This part hangs two ducted thrusters under a small ROV; 400 a year. Datum: hull face on the midline, x across, y rearward, depth downward, in mm.
- Hull: M3 screws at x ±35, y 38 and x ±32, y −2. It is open ahead of y −32; six 3 mm leads rise into it from between the motors.
- Rotor axes: x ±35, depth 42. Motors, 40 across, fill y −12 to 22.
- Motor brackets: flat tops at depth 12, ahead of y −12. From each axis, M3 threads at x −13 and 4 (y −20) and −4.5 (y −25.5); keyway 3 × 32, 1.8 deep, along y, centred at x −0.25, y −30.
- Ducts: ribs 7.9 wide over the axes, tops at depth 4.5, y 44 to 65, M3 threads at y 48.5 and 60.5.
- Propeller tips, near y 60, clear the ducts by 1.5.
- Load: 48 N along each axis, either way, in sea water.

The brackets meet this part at 12 mm depth and the ducts at 4.5 mm, so I mill it from 6061-T6 plate from both sides and anodise it. The deck is 5 mm thick. Two 4 mm pads hang with their tops 8 mm down, which hides the bracket screws' heads below the hull.

At the deck's underside, thrust gives 48 N × 37 mm = 1.8 N m a side. The wall behind each pad is 3.8 mm thick and about 22 mm wide; alone it would see some 34 MPa.

Screw play would let the tips touch the ducts. A key under each pad, 2.95 × 31.9 × 1.5 mm, holds the bracket straight. Grooves 8 mm wide and 0.5 mm deep line up the ducts' ribs.

The ducts' screws go in from above, and in plain holes the 3 mm heads of cap screws would stand up into the hull and keep the deck off it. So the four duct holes are countersunk at 90° to 6.8 mm in the top face, for countersunk M3 × 10 screws; these reach 5.5 mm into the ribs.

Both bracket patterns sit off their axes to the same side, so the right pad's inner wall stands at 19 mm from the midline and the left one's at 23 mm; at 19 mm a screw head just clears. A window of 35 × 20 mm lets the leads up.

The part in FreeCAD (millimetres):

```python
"""Frame. The origin is the brief's datum, but z points up, so depths are negative; left is -x."""

import math

import FreeCAD as App
import Part
from FreeCAD import Vector

SPACING = 70  # between the rotor axes
LENGTH = 130
AXIS_X = SPACING / 2
REAR = LENGTH / 2
SEAT_Y = -12  # face between motor and bracket
EDGE = 0.3  # broken edges and lead-ins
M3 = 3
M3_CLEAR = 3.4
DECK = 5
STEP = 8  # pads under the mounting face
PAD = 4
LEG_END = SEAT_Y + 3  # rear face of the wall that joins each pad to the deck
WINDOW_X, WINDOW_WIDE_X, WINDOW_R = 17.5, 25, 5
OUTLINE = [(51.6, REAR, 2), (59.5, 42.2, 30), (35.2, 23.9, 15), (35.2, 6.8, 22), (42.6, -1.9, 6), (41.2, -9.3, 6),
           (44, -13.7, 4), (52, -15.4, 8), (55, -28, 40), (55, -51, 35), (50.6, -REAR, 5)]
LARGE_WINDOW = [(WINDOW_X, 62, WINDOW_R), (WINDOW_X, 39, WINDOW_R), (WINDOW_WIDE_X, 37, WINDOW_R),
                (WINDOW_WIDE_X, -1.8, WINDOW_R), (WINDOW_X, -3.8, WINDOW_R), (WINDOW_X, -25, WINDOW_R)]
SMALL_WINDOW_Y, SMALL_WINDOW_L = -41, 20
STEP_Y, STEP_R = -12.8, 6.5
STEP_X = {-1: 23, 1: 19}  # inner walls of the left and right pad
STEP_NOSE = [(41, STEP_Y, 2.5), (44, -6, 0)]  # the deck's rounded corner beside each pad
STEP_CORNER = 0.8  # the deck's blunted front corners
RIM_CLEAR_X, RIM_CLEAR_Y = 2.5, 0.8  # the chamfer round each pad stops short of the deck's walls
MOUNT_Y, MOUNT_ROWS, MOUNT_REAR, MOUNT_FRONT = 38, 40, 70, 64  # four M3 to the vehicle
MOUNT_HOLES = [(s * w / 2, y) for w, y in ((MOUNT_REAR, MOUNT_Y), (MOUNT_FRONT, MOUNT_Y - MOUNT_ROWS)) for s in (-1, 1)]
BAR_PITCH, BAR_ROWS, BAR_HOLE = 10, (-28, -58), 3
BAR_HOLES = [(k * BAR_PITCH, y) for y in BAR_ROWS for k in (-1, 0, 1)]
FOOT_OFFSET = -4.5  # both hole patterns lie this far to the left of their rotor axis
FOOT_ROW_Y, SPARE_SHIFT = -20, 20
FOOT_SPREAD = 8.5
FOOT_PATTERN = [(-FOOT_SPREAD, 0), (FOOT_SPREAD, 0), (0, -5.5), (0, -21.5)]  # the first three carry screws
PAD_HOLES = [(s * AXIS_X + FOOT_OFFSET + x, FOOT_ROW_Y + y - shift) for s in (-1, 1) for shift in (0, SPARE_SHIFT) for x, y in FOOT_PATTERN]
HOLE_EDGE = 0.2
GROOVE_W, GROOVE_DEPTH, GROOVE_END, GROOVE_R = 8, 0.5, 41, 3.2  # keeps each duct in line
KEYWAY_W = 3
KEYWAY_L = 32
KEY_H = 1.5
KEY_PLAY = 0.05
KEY_X, KEY_Y = FOOT_OFFSET + FOOT_SPREAD / 2, -18  # from the rotor axis and the seat face
DUCT_L = 21
DUCT_Y = REAR - DUCT_L
DUCT_SCREW_PITCH = 12
DUCT_SCREWS_Z = [DUCT_L / 2 + s * DUCT_SCREW_PITCH / 2 for s in (-1, 1)]
DUCT_HOLES = [(s * AXIS_X, DUCT_Y + z) for s in (-1, 1) for z in DUCT_SCREWS_Z]
DUCT_SINK_D = 6.8  # sinks the heads of countersunk M3 screws below the hull


def rounded(corners, z=0):
    """A face at height z through corners (x, y) or (x, y, radius)."""
    points = [Vector(c[0], c[1], z) for c in corners]
    bends = []  # start, middle and end of each corner's arc, or just the sharp corner
    for i, corner in enumerate(corners):
        point = points[i]
        radius = corner[2] if len(corner) > 2 else 0
        if not radius:
            bends.append([point])
            continue
        back = (points[i - 1] - point).normalize()
        ahead = (points[(i + 1) % len(points)] - point).normalize()
        half = back.getAngle(ahead) / 2
        setback = radius / math.tan(half)
        inward = (back + ahead).normalize()
        bends.append([point + back * setback, point + inward * (radius / math.sin(half) - radius), point + ahead * setback])
    edges = []
    for i, bend in enumerate(bends):
        edges.append(Part.LineSegment(bends[i - 1][-1], bend[0]).toShape())
        if len(bend) == 3:
            edges.append(Part.Arc(*bend).toShape())
    return Part.Face(Part.Wire(edges))


def both_sides(half):
    return half + [(-x, y, r) for x, y, r in reversed(half)]


def pad_outline(side):
    """All that is sunk for one pad, running out over the frame's edge."""
    out = LENGTH / 2 + 10
    corners = [(STEP_X[side] - STEP_CORNER - out + REAR, -out, 0), (STEP_X[side], STEP_CORNER - REAR, 2 * STEP_CORNER), (STEP_X[side], STEP_Y, STEP_R),
               *STEP_NOSE, (out, STEP_NOSE[-1][1], 0), (out, -out, 0)]
    return rounded([(side * x, y, r) for x, y, r in corners])


def groove_outline(side):
    x, out = side * AXIS_X, REAR + 10
    return rounded([(x - GROOVE_W / 2, out), (x - GROOVE_W / 2, GROOVE_END, GROOVE_R), (x + GROOVE_W / 2, GROOVE_END, GROOVE_R), (x + GROOVE_W / 2, out)], -DECK)


def keyway_outline(play=0):
    """In the bracket's coordinates; less the play, it is the frame's key."""
    r = (KEYWAY_W - play) / 2
    end = (KEYWAY_L - 2 * play) / 2
    left, right = KEY_X - r, KEY_X + r
    front, rear = KEY_Y - end + r, KEY_Y + end - r
    return Part.Face(Part.Wire([
        Part.LineSegment(Vector(right, front, 0), Vector(right, rear, 0)).toShape(),
        Part.Arc(Vector(right, rear, 0), Vector(KEY_X, rear + r, 0), Vector(left, rear, 0)).toShape(),
        Part.LineSegment(Vector(left, rear, 0), Vector(left, front, 0)).toShape(),
        Part.Arc(Vector(left, front, 0), Vector(KEY_X, front - r, 0), Vector(right, front, 0)).toShape(),
    ]))


def key_outline(side):
    return keyway_outline(KEY_PLAY).translated(Vector(side * AXIS_X, SEAT_Y, -height))


def pad_rims():
    """What the chamfer round the pads takes off."""
    pads = rounded(both_sides(OUTLINE), -STEP).extrude(Vector(0, 0, -PAD))
    pads = pads.makeChamfer(EDGE, [e for e in pads.Edges if e.BoundBox.ZMin > -STEP - EDGE])
    left, right = [
        Part.makeBox(REAR, REAR, 2 * EDGE,
                     Vector(side * (STEP_X[side] + RIM_CLEAR_X + REAR / 2) - REAR / 2, STEP_Y - RIM_CLEAR_Y - REAR, -STEP - 2 * EDGE))
        for side in (-1, 1)
    ]
    return left.fuse(right).cut(pads)


def frame_plan():
    small_window = [(WINDOW_X, SMALL_WINDOW_Y + SMALL_WINDOW_L / 2, WINDOW_R), (WINDOW_X, SMALL_WINDOW_Y - SMALL_WINDOW_L / 2, WINDOW_R)]
    plan = rounded(both_sides(OUTLINE))
    plan = plan.cut(rounded(both_sides(LARGE_WINDOW)))
    plan = plan.cut(rounded(both_sides(small_window)))
    return plan.Faces[0]


def countersunk_hole(x, y, z, radius, sink_radius):
    """Cutter for a hole down from z with a 90 degree countersink."""
    top, down = Vector(x, y, z), Vector(0, 0, -1)
    hole = Part.makeCylinder(radius, 2 * height, top, down)
    return hole.fuse(Part.makeCone(sink_radius, radius, sink_radius - radius, top, down))


height = STEP + PAD
frame = frame_plan().extrude(Vector(0, 0, -height))
for side in (-1, 1):
    frame = frame.cut(pad_outline(side).extrude(Vector(0, 0, -STEP)))
frame = frame.removeSplitter()
frame = frame.makeChamfer(EDGE, [e for e in frame.Edges if e.BoundBox.ZMin > -EDGE])
frame = frame.cut(pad_rims())

# The underside is relieved over the motors, and between the pads for the leads
over_motors = Part.makeBox(LENGTH, LENGTH, height - DECK, Vector(-LENGTH / 2, LEG_END, -height))
between_pads = Part.makeBox(2 * WINDOW_X, 2 * LENGTH, height - DECK, Vector(-WINDOW_X, -LENGTH, -height))
frame = frame.cut(over_motors.fuse(between_pads).removeSplitter()).removeSplitter()

for side in (-1, 1):
    frame = frame.cut(groove_outline(side).extrude(Vector(0, 0, GROOVE_DEPTH)))
    frame = frame.fuse(key_outline(side).extrude(Vector(0, 0, -KEY_H)))
frame = frame.removeSplitter()
frame = frame.makeChamfer(EDGE, [e for e in frame.Edges if e.BoundBox.ZMax < -height - KEY_H + EDGE])

holes = [Part.makeCylinder(M3 / 2, 2 * height, Vector(x, y, 1), Vector(0, 0, -1)) for x, y in MOUNT_HOLES]
holes += [countersunk_hole(x, y, 0, M3_CLEAR / 2, DUCT_SINK_D / 2) for x, y in DUCT_HOLES]
holes += [countersunk_hole(x, y, -STEP, M3_CLEAR / 2, M3_CLEAR / 2 + HOLE_EDGE) for x, y in PAD_HOLES]
holes += [countersunk_hole(x, y, 0, BAR_HOLE / 2, BAR_HOLE / 2 + EDGE) for x, y in BAR_HOLES]
for hole in holes:
    frame = frame.cut(hole)

result = frame.removeSplitter()
Part.show(result)
```
